Players change the two AAA cells of a hand remote through this door a few times a year, without tools. The opening in the back shell is 59.3 x 22.5 mm with 2 mm corners, in a wall 1.6 thick. Measured inward from the shell's outer face, the cells begin at 2.2 mm and the circuit board lies at 14. At each short end of the opening stands an inner wall, 12 wide and flush with the opening's edge at its foot. Its top is at 10.6 mm, where draft sets its face back by 0.08. The cell holder ends 26 mm from the middle, which leaves 3.6 mm beside each wall. Its rim lies 2 mm in from the shell's outer face. The door must lie flush and stay shut when the remote is dropped. Quantity: 20,000 a year.

The inner walls invite a snap: a hook at each end runs up the wall and catches over its top. That needs no screw and no separate latch.

The plate is 59 x 22.2 x 1.6 mm, flush with the shell and 0.6 clear of the cells. The opening has no stop to keep it there: a press would sink a plain plate 0.4 mm, onto the holder's rim. So the inner face has a rib 0.3 high near each end, 25 mm from the middle, to bear on that rim; 0.1 mm remains. The hooks are 10 wide and about 1.1 thick. They fit between holder and wall, and end 1 mm short of the board. Each barb stands out 0.8, bends its hook by 0.65 in the opening and overlaps the wall's top by 0.57. Over some 9 mm of free length the bending strain is 1.5 x 1.1 x 0.65 / 9² = 1.3 %, which ABS stands for occasional use.

The barb's underside slopes at 45°, so a pull releases it; a drop test must show that it holds. A notch 10 mm long in one long edge takes a fingernail. The barbs stand out past the plate's ends, so the mould forms them without slides.

The model, in FreeCAD:

```python
"""Battery door."""

import FreeCAD as App
import Part
from FreeCAD import Vector

REMOTE_WALL = 1.6
DOOR, DOOR_HOOK_W, DOOR_HOOK_H, DOOR_BARB = (59, 22.2), 10, 12.2, 0.8  # passes the cells but not their holder
DOOR_RIB_X, DOOR_RIB_W, DOOR_RIB_L, DOOR_RIB_H = 25, 1, 18, 0.3  # ends 0.1 short of the holder's rim

end = DOOR[0] / 2
side = DOOR[1] / 2
door = Part.makeBox(DOOR[0], DOOR[1], REMOTE_WALL, Vector(-end, -side, 0))
door = door.makeFillet(2, [e for e in door.Edges if e.BoundBox.ZLength > REMOTE_WALL / 2])

# for a fingernail
r = 2.4 / 2
x = 10 / 2 - r
slot = Part.Wire([
    Part.LineSegment(Vector(-x, side - r, 0), Vector(x, side - r, 0)).toShape(),
    Part.Arc(Vector(x, side - r, 0), Vector(x + r, side, 0), Vector(x, side + r, 0)).toShape(),
    Part.LineSegment(Vector(x, side + r, 0), Vector(-x, side + r, 0)).toShape(),
    Part.Arc(Vector(-x, side + r, 0), Vector(-x - r, side, 0), Vector(-x, side - r, 0)).toShape(),
])
door = door.cut(Part.Face(slot).extrude(Vector(0, 0, REMOTE_WALL)))

# ribs that bear on the cell holder and keep the door flush
ribs = [
    Part.makeBox(DOOR_RIB_W, DOOR_RIB_L, DOOR_RIB_H, Vector(rib_x - DOOR_RIB_W / 2, -DOOR_RIB_L / 2, REMOTE_WALL))
    for rib_x in (-DOOR_RIB_X, DOOR_RIB_X)
]

catch, tip = DOOR_HOOK_H - 1.7, DOOR_HOOK_H + 0.8  # the barb lets go on a 45 degree ramp
points = [
    (end - 1.15, 1),
    (end, 1),
    (end, catch),
    (end + DOOR_BARB, catch + DOOR_BARB),
    (end + DOOR_BARB, catch + DOOR_BARB + 0.3),
    (end - 0.05, tip),
    (end - 0.95, tip),
]
profile = Part.makePolygon([Vector(px, -DOOR_HOOK_W / 2, pz) for px, pz in points + points[:1]])
hook = Part.Face(profile).extrude(Vector(0, DOOR_HOOK_W, 0))
hooks = [hook, hook.mirror(Vector(0, 0, 0), Vector(1, 0, 0))]

result = door.multiFuse(ribs + hooks).removeSplitter()
Part.show(result)
```
